Where the signal lead leaves a servo motor's encoder cover, dust and water jets must stay out (IP55). Heights are from the cover's flat seat.

- Lead: 5 mm round jacket, leaving at right angles to the seat.
- A rigid outlet plate, 23.5 x 12.5 mm, is screwed down over the seal. Its underside belongs at 0.8 mm, but no solid stop holds it there.
- In the plate, a conical hole narrows from 9.4 to 8.4 mm over 5.4 mm; a 7 mm hole then leads out at the top, 7.5 mm above the underside.
- Two M2.5 screws pass at 9.4 mm on either side of the lead.
- A metal flange on the lead lies flush in the seat and takes all pull.
- The lead may be bent sideways just outside the plate.
- Oil mist is present; 30,000 are needed a year.

Two leak paths exist, along the jacket and under the plate, and the same two screws can close both. The bush is therefore a flat gasket and a plug in one, compression moulded in oil-resistant nitrile.

The pad has the plate's outline and is 1 mm thick. In the 0.8 mm gap it is squeezed by a fifth. Only the rubber keeps that gap open, so the screws are tightened evenly until the plate's top is 8.3 mm above the seat, and no further. It also bears on the lead's metal flange. Two 2.9 mm holes pass the screws.

Above it, a cone follows the plate's hole but is 0.25 mm larger in radius. Drawing the plate down presses the rubber inward on the jacket. The bore is 5 mm, the lead's own size, so the bush slides on easily and grips only once the plate is tight.

A 7 mm collar runs on through the plate and stands 2.5 mm out of it, so a bent lead leans on rubber and not on a hard edge. The mould parts at the top of the pad.

CAD program (CadQuery, mm):

```python
"""Encoder bush. Gasket and cable bush in one; z = 0 is the outlet plate's underside, 0.8 above the cover's seat."""

import cadquery as cq

CLEARANCE = {2: 2.4, 2.5: 2.9, 3: 3.4, 4: 4.5}
ENCODER_CABLE_D = 5
OUTLET = (23.5, 12.5)
OUTLET_H = 7.5
OUTLET_SCREW_X = 9.4
PAD_T = 1
SQUEEZE = 0.25
COLLAR_OUT_D, COLLAR_H, CONE_D, CONE_H = 7, 2.5, (9.4, 8.4), 5.4

top = OUTLET_H + COLLAR_H

pad = (
    cq.Workplane("XY")
    .rect(*OUTLET)
    .extrude(-PAD_T)
    .edges("|Z")
    .fillet(1.5)
    .faces(">Z")
    .workplane(origin=(0, 0, 0))
    .rarray(2 * OUTLET_SCREW_X, 1, 2, 1)
    .hole(CLEARANCE[2.5])
)

bush = (
    cq.Workplane("XZ")
    .polyline([
        (0, 0),
        (CONE_D[0] / 2 + SQUEEZE, 0),
        (CONE_D[1] / 2 + SQUEEZE, CONE_H),
        (COLLAR_OUT_D / 2, CONE_H),
        (COLLAR_OUT_D / 2, top),
        (0, top),
    ])
    .close()
    .revolve(360, (0, 0), (0, 1))
    .faces(">Z")
    .edges()
    .fillet(0.5)
)

result = (
    pad.union(bush)
    .faces(">Z")
    .workplane(origin=(0, 0, 0))
    .hole(ENCODER_CABLE_D)
)
```
